This closes one end of a driverless carrier and comes off for service. 80 a year, disinfected daily. Datum: ground (z), centreline (x), corner centres' line (y, rearwards).

Corner centres: x ±168. Floor plate: R124 corners, tongues 40 wide at x ±110 up to z 43. Frame ribs end at x ±292.5. Outside, a skirt of R131 rises; its lower edge goes from z 230 to 320. No gap may open.

Scanner view: z 140 to 168, round both corners to y −40. Fittings, 22 mm: z 201, x ±148, −98, −47, 20, 98; keypad studs M4, x −10, 50. Sensors M16: x ±118, z 119. Sight hole, 11 mm: z 121, 20° round the corner at x −168.

Fixings: M4 at x ±123, z 237, and at y 13, 187, z 275; M6 at y 244, z 49. Bumper: M5 at z 76, x ±50, ±150 and 62° round corners; lead x 85, z 62. Winding key: y 238, z 108.

One U-shaped sheet covers nose and both corners without a seam that would hold dirt. It is 304, 1.52 thick: laid on the ribs it comes to 588 wide, with R126 corners that stay 5 mm inside the rising skirt. The top edge is at z 322, so 2 mm of overlap remains at full lift. That is little, but nothing opens.

All openings are laser-cut flat, and then the two large corners are rolled. The scanner's slot is 34 high and runs round both corners with round ends. It would open in the rolls, so a tie across it is left in at each corner, and both are cut out and dressed flush afterwards. Two notches, 42 wide, pass the floor's tongues.

The legs run 362 back, past the sill screws. The edges of slot and sill are broken by 0.3 for the hands that wipe them, and the sheet is polished.

The part in CadQuery (millimetres):

```python
"""End cover. The origin lies on the ground, midway between the two corner centres."""

import math
import cadquery as cq

X, Y, Z = cq.Vector(1, 0, 0), cq.Vector(0, 1, 0), cq.Vector(0, 0, 1)
SIDES = (-1, 1)
CORNER_X, CORNER_Y = 168, 707
COVER_R, COVER_T, COVER_Z, COVER_TOP, COVER_LEG = 126, 1.52, 33.5, 322, 362  # the covers stay inside the skirt over the whole stroke
COVER_X = CORNER_X + COVER_R
SLOT_Z, SLOT_H, SLOT_END = 154, 34, 738
SIGHT_HOLE_D, SIGHT_HOLE_ANGLE, SIGHT_HOLE_Z = 11, 20, 121
SILL_SCREW_Z, TOP_SCREW_Z, TOP_SCREW_HOLE = 49, 275, 7  # the wide hole clears the cone of the M4 screw's sunk head, which comes through the side panel over the leg
LOAD_Y = 36
BARREL_D = 16
PANEL_Z, PANEL_HOLE = 201, 22.3  # IEC 60947-5-1 mounting hole
LAMP_X, STOP_X, KEY_X, KEYPAD_X, KNOB_X = 148, -98, -47, 20, 98  # the black knob caps the pendant's socket at the nose, and turns the isolator at the tail
KEYPAD_STUDS = 60
SONAR_X, SONAR_Z = 118, 119
EDGE_BREAK = 0.3  # on the cut edges that a hand meets
FLOOR_Z = 35
FLOOR_T = 7.94
FLOOR_TOP = FLOOR_Z + FLOOR_T
RIB_Y = 520
END_RIB_Y = 694.3
LUG_Y = 463
STAY_X = 123
STAY_SCREW_Z = 237
TONGUE_X = 110
TONGUE_W = 40
CARRIER_SCREW_XS, CARRIER_SCREW_ANGLE, CARRIER_SCREW_Z = (-150, -50, 50, 150), 62, 76
STRIP_Z = 62
STRIP_LEAD_X = 85
STRIP_HOLE = 14
SHAFT_Z = 200
CHAIN_PITCH = 12.7
CHAIN_STRAND = 58
SHAFT_PITCH = CHAIN_STRAND * CHAIN_PITCH  # whole links in each strand keep the four cranks in phase
SHAFT_YS = (LOAD_Y - SHAFT_PITCH / 2, LOAD_Y + SHAFT_PITCH / 2)
LIFT_M = 2.5
LIFT_TEETH = 72
LIFT_PINION_TEETH = 18
LIFT_CENTRES, LIFT_MOTOR_ANGLE = LIFT_M * (LIFT_TEETH + LIFT_PINION_TEETH) / 2 + 0.4, 35  # opened by the welding fixture's tolerance
LIFT_MOTOR_Y = SHAFT_YS[1] + LIFT_CENTRES * math.sin(math.radians(LIFT_MOTOR_ANGLE))
LIFT_MOTOR_Z = SHAFT_Z - LIFT_CENTRES * math.cos(math.radians(LIFT_MOTOR_ANGLE))
WINDING_HOLE = 16
CLEAR = {3: 3.4, 4: 4.5, 5: 5.5, 6: 6.6, 8: 9, 10: 11}


def polar(r, angle):
    return r * math.cos(math.radians(angle)), r * math.sin(math.radians(angle))


def round_corner(side, angle, r, z):
    """A spot so many degrees round a corner of the end cover, and the way out there."""
    out = cq.Vector(*polar(1, side * angle - 90), 0)
    return cq.Vector(side * CORNER_X, 0, z) + out * r, out


def cross_hole(d, axis, spot, reach=12):
    return cq.Workplane(cq.Plane(origin=spot, xDir=Z, normal=axis)).cylinder(reach, d / 2)


COVER_FACE_HOLES = (
    [(PANEL_HOLE, x, PANEL_Z) for x in (-LAMP_X, STOP_X, KEY_X, KEYPAD_X, KNOB_X, LAMP_X)]
    + [(CLEAR[4], KEYPAD_X + s * KEYPAD_STUDS / 2, PANEL_Z) for s in SIDES]
    + [(BARREL_D + 0.5, s * SONAR_X, SONAR_Z) for s in SIDES] + [(CLEAR[4], s * STAY_X, STAY_SCREW_Z) for s in SIDES]
    + [(CLEAR[5], x, CARRIER_SCREW_Z) for x in CARRIER_SCREW_XS] + [(STRIP_HOLE, STRIP_LEAD_X, STRIP_Z)])
COVER_CORNER_HOLES = [(SIGHT_HOLE_D, -1, SIGHT_HOLE_ANGLE, SIGHT_HOLE_Z)] + [(6, s, CARRIER_SCREW_ANGLE, CARRIER_SCREW_Z) for s in SIDES]
COVER_LEG_HOLES = [(7, LUG_Y, SILL_SCREW_Z), (TOP_SCREW_HOLE, RIB_Y, TOP_SCREW_Z), (TOP_SCREW_HOLE, END_RIB_Y, TOP_SCREW_Z), (WINDING_HOLE, LIFT_MOTOR_Y, LIFT_MOTOR_Z)]
TONGUE_NOTCH, TONGUES = TONGUE_W + 2, [(s * TONGUE_X, -COVER_R) for s in SIDES]
SLOT_ANGLE = math.degrees(math.acos((SLOT_END - CORNER_Y) / COVER_R) - SLOT_H / 2 / COVER_R)  # round the corner, to the centre of the slot's end


def nose_sector(angle):
    """All that lies ahead of the end cover's corner centres and so many degrees round its corners."""
    u, v = polar(2 * COVER_R, angle - 90)
    return [(-CORNER_X, 0), (-CORNER_X - u, v), (-CORNER_X - u, -2 * COVER_R), (CORNER_X + u, -2 * COVER_R), (CORNER_X + u, v), (CORNER_X, 0)]


inner_x, inner_r = COVER_X - COVER_T, COVER_R - COVER_T
cover = (
    cq.Workplane("XY").workplane(offset=COVER_Z)
    .moveTo(-COVER_X, COVER_LEG)
    .lineTo(-COVER_X, 0)
    .tangentArcPoint((-CORNER_X, -COVER_R), relative=False)
    .lineTo(CORNER_X, -COVER_R)
    .tangentArcPoint((COVER_X, 0), relative=False)
    .lineTo(COVER_X, COVER_LEG)
    .lineTo(inner_x, COVER_LEG)
    .lineTo(inner_x, 0)
    .tangentArcPoint((CORNER_X, -inner_r), relative=False)
    .lineTo(-CORNER_X, -inner_r)
    .tangentArcPoint((-inner_x, 0), relative=False)
    .lineTo(-inner_x, COVER_LEG)
    .close()
    .extrude(COVER_TOP - COVER_Z)
)
cover = cover.cut(
    cq.Workplane("XY").workplane(offset=SLOT_Z)
    .polyline(nose_sector(SLOT_ANGLE)).close()
    .extrude(SLOT_H / 2, both=True)
)
for d, s, angle, z in COVER_CORNER_HOLES + [(SLOT_H, s, SLOT_ANGLE, SLOT_Z) for s in SIDES]:
    spot, out = round_corner(s, angle, COVER_R, z)
    cover = cover.cut(cross_hole(d, out, spot))
for d, x, z in COVER_FACE_HOLES:
    cover = cover.cut(cross_hole(d, Y, (x, -COVER_R, z)))
for d, y, z in COVER_LEG_HOLES:
    for s in SIDES:
        cover = cover.cut(cross_hole(d, X, (s * COVER_X, CORNER_Y - y, z)))


def hand_edge(edge):
    """The long edges round the slot and along the foot of the cover."""
    z = edge.Center().z
    return edge.Length() > 2 * COVER_T and (abs(z - SLOT_Z) < SLOT_H / 2 + 1 or z < COVER_Z + 0.01)


cover = cover.edges().filter(hand_edge).chamfer(EDGE_BREAK)
cover = cover.cut(cq.Workplane("XY").pushPoints(TONGUES).rect(TONGUE_NOTCH, 12).extrude(FLOOR_TOP + 0.5))

result = cover
```
